Last wheel of a 72:1 spur drive, fixed to its output shaft; 10,000 a year.

- Torque 5 N m at peak, 2.2 N m continuous, both directions, 44 rpm.
- Shaft seat: 9.92 mm with two flats 8.32 mm apart. A 12 mm collar lies at height 2.8 above the rear plate, and a retaining-ring groove begins at 12.5.
- Driving pinion: 14 teeth, module 0.8, profile shift +0.3, hardened, 28 mm away, from 1.7 to 11.2. Ratio 4.
- Directly above that pinion sits a larger wheel, 33.1 mm across, from 11.2 upward.
- The gear room's wall is 24 mm from the shaft's axis at its nearest.
- Grease packed round the mesh.

Ratio and centre distance fix 56 teeth at module 0.8, with a shift of -0.3. That is 45.9 mm over the tips, 1 mm inside the nearest wall. I press and sinter it, since the flatted bore then comes from the die at no extra step, and harden it.

The rim is 7 mm wide, from 2.8 to 9.8, which stays 1.4 mm below the neighbouring wheel. At 5 N m the root sees 223 / (7 x 0.8 x 0.33) = 121 MPa; the form factor is low because the negative shift thins the tooth's foot.

A 15 mm hub runs on to 12.3, just under the retaining ring. It lengthens the flats to 9.2 mm above the lead-in, so they press with 5,000 / (2 x 9.2 x 2.7 x 1.8) = 56 MPa on average. The bore is 10 mm with flats 8.4 mm apart, 0.08 mm free, so it slides on by hand.

Six 8 mm holes in the web take out about 15 g and leave 3 mm of metal under the teeth.

The part in CadQuery (millimetres):

```python
"""Output gear."""

from math import acos, cos, degrees, pi, radians, sin, tan
import cadquery as cq


def polar(radius, angle, centre=(0, 0)):
    return (centre[0] + radius * cos(radians(angle)), centre[1] + radius * sin(radians(angle)))


def slope(angle):
    return tan(radians(angle))


STAGE_3 = (14, 56, 0.8, 0.3)
PRESSURE_ANGLE = 20
WHEEL_THINNED = 0.09
OUTPUT_WHEEL = (2.8, 9.8)
SEAT_D = 10
SEAT_AF = 8.4
GEAR_HUB_D, GEAR_HUB_TOP, GEAR_HUB_R = 15, 12.3, 0.6
GEAR_HOLES, GEAR_HOLE_D = [polar(14, 30 + 60 * k) for k in range(6)], 8


def teeth(count, module, shift, thinned):
    """Outline of an involute spur gear with a tooth on +x."""
    pitch = module * count / 2
    base, tip, root = pitch * cos(radians(PRESSURE_ANGLE)), pitch + module * (1 + shift), pitch - module * (1.25 - shift)

    def involute(r):
        a = acos(min(base / r, 1))
        return tan(a) - a

    def half(r):
        return degrees((pi / 2 + 2 * shift * slope(PRESSURE_ANGLE)) / count - thinned / 2 / pitch + involute(pitch) - involute(r))

    foot = root + module / 4
    radii = [foot + (tip - foot) * (k / 4) ** 1.5 for k in range(5)]
    step = 360 / count
    outline = cq.Workplane("XY").moveTo(*polar(foot, -half(foot)))
    for k in range(count):
        a = 360 * k / count
        outline = (
            outline
            .spline([polar(r, a - half(r)) for r in radii[1:]], includeCurrent=True)
            .threePointArc(polar(tip, a), polar(tip, a + half(tip)))
            .spline([polar(r, a + half(r)) for r in radii[-2::-1]], includeCurrent=True)
            .threePointArc(polar(root, a + step / 2), polar(foot, a + step - half(foot)))
        )
    return outline.close()


def wheel_of(stage):
    return teeth(stage[1], stage[2], -stage[3], WHEEL_THINNED)


def seat_hole():
    """The output gear's bore, with the two flats that drive the shaft."""
    flats = cq.Workplane("XY").rect(SEAT_D + 1, SEAT_AF).extrude(GEAR_HUB_TOP)
    return cq.Workplane("XY").circle(SEAT_D / 2).extrude(GEAR_HUB_TOP).intersect(flats)


wheel = wheel_of(STAGE_3).extrude(OUTPUT_WHEEL[1] - OUTPUT_WHEEL[0]).translate((0, 0, OUTPUT_WHEEL[0]))
hub = (
    cq.Workplane("XY", origin=(0, 0, OUTPUT_WHEEL[1]))
    .circle(GEAR_HUB_D / 2)
    .extrude(GEAR_HUB_TOP - OUTPUT_WHEEL[1])
)
lead_in = cq.Solid.makeCone(SEAT_D / 2 + 0.5, SEAT_D / 2 + 0.2, 0.3, pnt=cq.Vector(0, 0, OUTPUT_WHEEL[0]))

result = (
    wheel.union(hub)
    .edges(cq.selectors.NearestToPointSelector((0, 0, OUTPUT_WHEEL[1])))
    .fillet(GEAR_HUB_R)
    .cut(seat_hole())
    .faces(">Z")
    .workplane(origin=(0, 0, 0))
    .pushPoints(GEAR_HOLES)
    .hole(GEAR_HOLE_D)
    .cut(cq.Workplane(obj=lead_in))
)
```
